This clamp piece holds a pump head against its mount and must lift off upward by hand. Measure forward from the mount's face and sideways from the head's axis. The mount has a hooked jaw on each side. Its lip lies 5 to 10.5 mm forward and ends 27.8 mm from the axis; the slot behind it reaches 31.3 mm. Both slots are open at the top and run out below in 12.5 mm radii, centred 18.8 mm sideways and 3.8 mm below the axis. The head is 35 mm across and ends 43 mm forward. An M8 x 1 thumbscrew presses on its centre, and the screw's wing turns 58.5 mm forward. At 275 bar the head pushes forward with 2.16 kN, plus 0.09 kN from a spring, up to 127 times a minute. Solvent may splash it. We need 600 a year.

The clamp has to carry 2.25 kN and still drop in from above, so it is a flat U, 15 mm high, with a toe turned outward on each leg. I mill it from 17-4PH stainless, which stands the solvents and has strength to spare for a load that pulses at a thread.

The 4.8 mm toes enter the 5 mm slots, and 6 mm notches take the 5.5 mm lips. Each notch leaves a neck of 3.75 x 15 mm. It carries 1125 N at 3.65 mm off centre: 1125 x 3.65 / 35.2 = 117 MPa of bending, plus 20 MPa of tension.

The bridge is 13 mm thick. Beside the thread it sees 1125 x 29.3 / 197 = 167 MPa. It clears the head by 1.5 mm and the wing by 1 mm.

The toes' lower corners land on the slots' curves 7.5 mm below the axis, which brings the screw level with the head's centre.

The model, in FreeCAD:

```python
"""Stirrup. Lies flat, as in use: z points up and y to the rear.

The head's axis is at x = z = 0, and the mount's face at y = -4.
"""

import FreeCAD as App
import Part
from FreeCAD import Vector

MOUNT_Y = -4
JAW_IN = 27.8
JAW_H = 10.5
JAW_LIP = 5.5
STIRRUP_W, STIRRUP_H, LEG, BRIDGE_Y, BRIDGE_T, TOE = 61.5, 15, 7, -48.5, 13, 4.8
HOOK_Y, NOTCH_X, NOTCH_W = MOUNT_Y - JAW_H + JAW_LIP, JAW_IN - 0.3, 6
THUMB_THREAD = 8
Y = Vector(0, 1, 0)


def block(u, v, w, h):
    """Cutter by middle and size, a little taller than the stirrup."""
    tall = STIRRUP_H + 2
    return Part.makeBox(w, h, tall, Vector(u - w / 2, v - h / 2, -tall / 2))


def round_low_corners(shape, radius, below):
    """Rounds the upright edges whose y is less than below."""
    edges = [e for e in shape.Edges if abs(e.CenterOfMass.z) < 0.01 and e.CenterOfMass.y < below]
    return shape.makeFillet(radius, edges)


def stirrup_body():
    outer, nose, tip = STIRRUP_W / 2, BRIDGE_Y - BRIDGE_T, HOOK_Y + TOE
    z = -STIRRUP_H / 2
    right, left = Vector(outer, nose + 3, z), Vector(-outer, nose + 3, z)
    sides = Part.makePolygon([right, Vector(outer, tip, z), Vector(-outer, tip, z), left])
    arc = Part.Arc(left, Vector(0, nose, z), right).toShape()
    outline = Part.Face(Part.Wire(sides.Edges + [arc]))
    body = round_low_corners(outline.extrude(Vector(0, 0, STIRRUP_H)), 7, nose + 4)
    window = block(0, 0, STIRRUP_W - 2 * LEG, -2 * BRIDGE_Y)
    return body.cut(round_low_corners(window, 4.5, BRIDGE_Y + 1))


stirrup = stirrup_body()
for side in (-1, 1):
    stirrup = stirrup.cut(block(side * (NOTCH_X + LEG), HOOK_Y - NOTCH_W / 2, 2 * LEG, NOTCH_W))
stirrup = stirrup.cut(Part.makeCylinder(THUMB_THREAD / 2, BRIDGE_T + 2, Vector(0, BRIDGE_Y - BRIDGE_T - 1, 0), Y))

result = stirrup
Part.show(result)
```
